Two of these ribs run front to back under the sheet metal deck of a solvent bench and keep it from sagging.

- Datum: the rib's centre line, on the deck's underside.
- Ledges at front and back, 715 mm apart, have their tops 23 mm below the datum.
- The deck's own front and back flanges are 757 mm apart inside, with a 2 mm inside bend radius.
- On one side a loose hatch, its edge 36.5 mm from the centre line, must find support level with the deck's underside.
- On the other side a plug hole begins at 47 mm and a tank wall at 51 mm.
- Worst load on one rib: 500 N at mid-span, plus about half of the brim-full sink beside it, 320 N spread over the middle 424 mm.
- Acetone, isopropanol and NMP may run over it, 15 to 35 °C.
- 80 a year are needed.

The rib has to carry a load over 715 mm within 23 mm of height, and also offer a flat shelf to a hatch. A hat section does both. It is bent from brushed 1.5 mm 316L and spot welded under the deck. It is not electropolished, as the bath's acid would stay trapped between brims and deck.

It uses the full 23 mm, so its foot rests directly on the ledges, 18 mm at each end. The moment is 500 x 715 / 4 = 89 N·m from the point load and about 40 N·m from the sink. With 18,000 mm⁴ and 12 mm to the farthest fibre, that gives about 86 MPa, roughly half the yield strength, without counting the deck's help.

The brims reach 45 mm from the centre line. That puts 8.5 mm under the hatch's edge and still leaves 2 mm to the plug hole. The hat is 40 mm wide inside. Its length of 751 mm ends 3 mm short of each deck flange, just clear of the bend's curve, so the brims lie flat for welding.

The part in build123d (millimetres):

```python
"""Stiffener."""

from build123d import *

SHEET = 1.5
PLATE = 2
BEND_R = 2
FLANGE = 25
RIM_Y = 75
BAFFLE_Y = 865
DECK_GAP = 2
HAT_W = 40
DECK_YS = (RIM_Y + DECK_GAP, BAFFLE_Y - FLANGE - DECK_GAP)
DECK_L = DECK_YS[1] - DECK_YS[0]


def folded(line, t=SHEET):
    """Section of a bent sheet that lies to the left of the line. A third number is a bend's own radius."""
    points = [Vector(p[:2]) for p in line]
    radii = [(p[2] if len(p) > 2 else BEND_R) + t * ((b - a).cross(c - b).Z > 0)
             for p, a, b, c in zip(line[1:], points, points[1:], points[2:])]
    with BuildSketch() as section:
        with BuildLine():
            FilletPolyline(points, radius=radii)
            offset(amount=t, side=Side.LEFT)
        make_face()
    return section.sketch


def channel(line, length, t=SHEET):
    """A bent sheet that runs along y."""
    with BuildPart() as part:
        with BuildSketch(Plane.XZ):
            add(folded(line, t))
        extrude(amount=length / 2, both=True)
    return part.part


x, z = HAT_W / 2, PLATE + SHEET - FLANGE  # hat section

result = channel([(x + FLANGE, 0), (x, 0), (x, z), (-x, z), (-x, 0), (-x - FLANGE, 0)], DECK_L - 2 * (BEND_R + PLATE + 1))
```
